Rotor vibration blurs a drone's video. Two units are to float on soft mounts of one kind, four to each unit, between two plates.
- Datum: top of the lower plate, z = 0. The upper plate's underside is at z = 5.9.
- Both plates are 0.9 to 1.1 mm thick at the mounts, with 3.4 mm holes in line. The plate over the gimbal is 1.2 mm thick, with a recess 4.6 mm wide round each hole that leaves 0.9 mm.
- Camera gimbal: about 19 g, hanging from four mounts.
- Satellite receiver: about 4 g, standing on four.
- The rotors turn at 200 Hz in hover. The gimbal's own bounce must stay below a third of that.
- Mounts go in by hand without adhesive or loose hardware, and must hold in a drop.
- Outdoor use from 0 to 40 °C, without stiffening in the cold.
- Needed: 480,000 a year.

For a bounce near 60 Hz, four mounts under 19 g need about 0.6 N/mm each: √(2,400 N/m / 0.019 kg) / 2π = 57 Hz. A solid rubber post of this height would be far stiffer, so the middle is a hollow ball, 8 mm wide with a 0.55 mm wall, which gives by bending. Its stiffness is an estimate for 40 Shore A rubber and needs a test.

Silicone stays soft in the cold. The piece is pressed in a mould that parts through the axis, and the ball is then stretched off its core.

- Each end has a 3.4 mm neck, 0.9 mm long, that fits the thinnest plate and stretches a little in a thicker one.
- Beyond it a tapered head, 4.4 mm wide and 1.2 mm high, is pulled through the hole and locks behind it.
- A 2.2 mm bore runs right through. It lets the core out and lets the heads fold as they pass.
- Both ends are alike, so it cannot be fitted upside down.

That the heads hold in a drop is not yet shown. After a 1 m fall the gimbal brings 0.019 kg × 9.81 m/s² × 1 m = 0.19 J. If the frame stops dead, four mounts of 2,400 N/m together take √(2 × 0.19 × 2,400) = 30 N, about 7.5 N each, and more as the rubber stiffens. A head this soft, with only 0.5 mm a side behind the plate, may slip out at such a pull. A pull test and a drop test must settle it before the piece is ordered in quantity.

The model, in FreeCAD:

```python
"""Damper. A hollow rubber ball whose two heads are pulled through their plates; z = 0 is the top of the lower plate."""

import FreeCAD as App
import Part
from FreeCAD import Vector

WALL = 0.9
DAMPER_GAP, DAMPER_NECK, DAMPER_HEAD, DAMPER_BORE = 5.9, 3.4, (4.4, 1.2), 2.2
DAMPER_D, DAMPER_WALL, DAMPER_SHOULDER = 8, 0.55, 0.4  # 0.6 N/mm in 40 Shore A: the gimbal bounces at 60 Hz, under a third of the rotors' turning


def damper_ball(inset=0.0):
    """The ball between the shoulders, or the room in it."""
    foot, z = (DAMPER_BORE / 2, DAMPER_SHOULDER + DAMPER_WALL / 2) if inset else (DAMPER_HEAD[0] / 2 + 0.1, DAMPER_SHOULDER)
    return Part.Arc(Vector(foot, 0, z), Vector(DAMPER_D / 2 - inset, 0, DAMPER_GAP / 2), Vector(foot, 0, DAMPER_GAP - z)).toShape()


neck, bore, (head, high) = DAMPER_NECK / 2, DAMPER_BORE / 2, DAMPER_HEAD
end = [
    (bore, DAMPER_SHOULDER + DAMPER_WALL / 2),
    (bore, -WALL - high),
    (neck - 0.1, -WALL - high),
    (head / 2, -WALL - 0.4),
    (head / 2, -WALL),
    (neck, -WALL),
    (neck, 0),
    (head / 2 + 0.1, 0),
    (head / 2 + 0.1, DAMPER_SHOULDER),
]
lower = Part.makePolygon([Vector(x, 0, z) for x, z in end])
upper = Part.makePolygon([Vector(x, 0, DAMPER_GAP - z) for x, z in end[::-1]])
section = Part.Face(Part.Wire([*lower.Edges, damper_ball(), *upper.Edges, damper_ball(DAMPER_WALL)]))
damper = Part.makeSolid(section.revolve(Vector(0, 0, 0), Vector(0, 0, 1), 360))

result = damper
Part.show(result)
```
